This is the rigid back of one of four large suction cups under a robot's central foot; it carries a bonded rubber lip that stands 4 mm beyond it all round and holds its underside 4 mm off the glass. With X across and Y along from the foot's turning axis, the foot's underside lies 20 off the glass with M5 screws coming down at (62, 42) and (18, 100), and a 4 mm vacuum tube arrives at (32, 50) with an M5 fitting. Lip included, the cup must keep to X above 3, Y from 20 to 230, and inside a line 115 from the axis whose normal leans 20° from X towards Y; it pulls about 1,100 N at 75 kPa, slides only above 220 N on wet glass, and 200 a year are needed in this hand.

Grip comes from area, so the back fills its corner: a trapezoid 195 long, 102 wide at the near end and 31 at the far one. Its slanted side runs along the 20° line, and the lip's 4 mm margin stays inside the limits.

The lip supports the plate against the vacuum, so 4 mm is enough for most of it. The pull and side load have to reach two screws 12 mm higher. One rib, 14 wide and 73 between its end centres, runs from screw to screw and rises to the foot. It stiffens the plate and gives depth for M5 threads 9 deep.

The port is tapped M5 through the thin plate, with its axis about 12 mm from the rib. The back is milled from 6061 plate, weighs about 180 g and is anodised black against the wash water.

CAD program (CadQuery, mm):

```python
"""Centre cup."""

import math
import cadquery as cq

PITCH = {3: 0.5, 4: 0.7, 5: 0.8, 6: 1, 8: 1.25, 12: 1.75}  # ISO metric coarse
CUP_H = 20
CUP_D = 80
CUP_X = 162
CUP_RIM = 4
SOLE_Z = 4
LIP_ROOM = 7  # between two free lips, for both spread on the glass
QUARTER_X, QUARTER_Y, QUARTER_REACH, QUARTER_ROUND = LIP_ROOM / 2, (20, 223), CUP_X - CUP_D / 2 - LIP_ROOM, 12
BACK_T = 4
BACK_RIB_W = 14
BACK_SCREWS = [(62, 42), (18, 100)]
BACK_PORT = (32, 50)
YAW_RANGE = 20


def tap(body, points, size, depth):
    """A blind thread, with its core hole three pitches deeper."""
    return (
        body.pushPoints(points).hole(size, depth)
        .pushPoints(points).hole(size - PITCH[size], depth + 3 * PITCH[size])
    )


def quarter_side(y, inset):
    """The X of the cup's slanted side at this Y, inset from the line that lies 115 from the turning axis."""
    return (QUARTER_REACH - inset - y * math.sin(math.radians(YAW_RANGE))) / math.cos(math.radians(YAW_RANGE))


def quarter_plate(inset, z, thickness):
    x, near, far, r = QUARTER_X + inset, QUARTER_Y[0] + inset, QUARTER_Y[1] - inset, QUARTER_ROUND - inset
    return (
        cq.Workplane("XY", origin=(0, 0, z))
        .polyline([(x, near), (quarter_side(near, inset), near), (quarter_side(far, inset), far), (x, far)])
        .close()
        .extrude(thickness)
        .edges("|Z")
        .fillet(r)
    )


def make_centre_cup():
    """A flat back with a rib, which is screwed under the foot."""
    (x1, y1), (x2, y2) = BACK_SCREWS
    rib = (
        cq.Workplane("XY", origin=((x1 + x2) / 2, (y1 + y2) / 2, SOLE_Z))
        .slot2D(
            math.hypot(x2 - x1, y2 - y1) + BACK_RIB_W,
            BACK_RIB_W,
            math.degrees(math.atan2(y2 - y1, x2 - x1)),
        )
        .extrude(CUP_H - SOLE_Z)
    )
    back = quarter_plate(CUP_RIM, SOLE_Z, BACK_T).union(rib)
    back = back.copyWorkplane(cq.Workplane("XY", origin=(0, 0, CUP_H)))
    back = tap(back, BACK_SCREWS, 5, 9)
    return back.pushPoints([BACK_PORT]).hole(5)


result = make_centre_cup()
```
